The user of a two-heat soldering gun should feel a step in the trigger between low and high. A small sliding part provides it: 5 mm into the trigger's 8.5 mm travel, the back of the finger piece, which starts 8.5 mm ahead of the switch box, must meet it and push it back against a spring of 3.4 to 4.6 N. Measured from the box's front, the part runs in a 3.5 mm slot through the front wall (0 to 1.6 mm) and a 2.5 mm slot through a cross wall (22 to 23.6 mm); the box ends inside at 28.4 mm. The spring is 4.4 mm across, of 0.4 mm wire, and works between this part and the cross wall, 19 mm long at rest.

For contact at 5 mm, the nose has to stand 3.5 mm proud of the box. A collar 4.6 mm across rests against the inside of the front wall and sets that position. Its rear face, 3 mm from the front, seats the spring.

The shank is 3.2 mm thick, so it slides in the front slot and guides the spring, whose inside is 3.6 mm. Behind it a 2.2 mm tail runs through the cross wall, so the part is held at two places 20 mm apart and doesn't tilt. The shoulder between them would meet the cross wall after 4 mm. The trigger pushes only 3.5 mm, so a hard squeeze never reaches this part.

Flame-retardant PA6 slides well without grease. All sections are round, so it is moulded lying in the parting plane, without slides.

The model, in CadQuery:

```python
"""Step plunger. Along x from the front of the switch. Its spring holds the collar against the wall until the finger piece meets the nose."""

import cadquery as cq

TRIGGER_BACK = -8.5
SWITCH_WALL = 1.6
STEP_AT = 5
STEP_WALL_X = 22
PLUNGER_D, PLUNGER_TAIL_D, PLUNGER_COLLAR_D, PLUNGER_COLLAR_L, PLUNGER_STROKE = 3.2, 2.2, 4.6, 1.4, 4
STEP_SPRING_X = SWITCH_WALL + PLUNGER_COLLAR_L

r, tail, collar, shoulder, nose, end = PLUNGER_D / 2, PLUNGER_TAIL_D / 2, PLUNGER_COLLAR_D / 2, STEP_WALL_X - PLUNGER_STROKE, TRIGGER_BACK + STEP_AT, STEP_WALL_X + SWITCH_WALL
plunger = (
    cq.Workplane("XY")
    .polyline([(nose, 0), (nose, r), (SWITCH_WALL, r), (SWITCH_WALL, collar), (STEP_SPRING_X, collar), (STEP_SPRING_X, r), (shoulder, r), (shoulder, tail), (end, tail), (end, 0)])
    .close()
    .revolve(360, (0, 0, 0), (1, 0, 0))
    .faces("<X")
    .edges()
    .fillet(0.5)
)

result = plunger
```
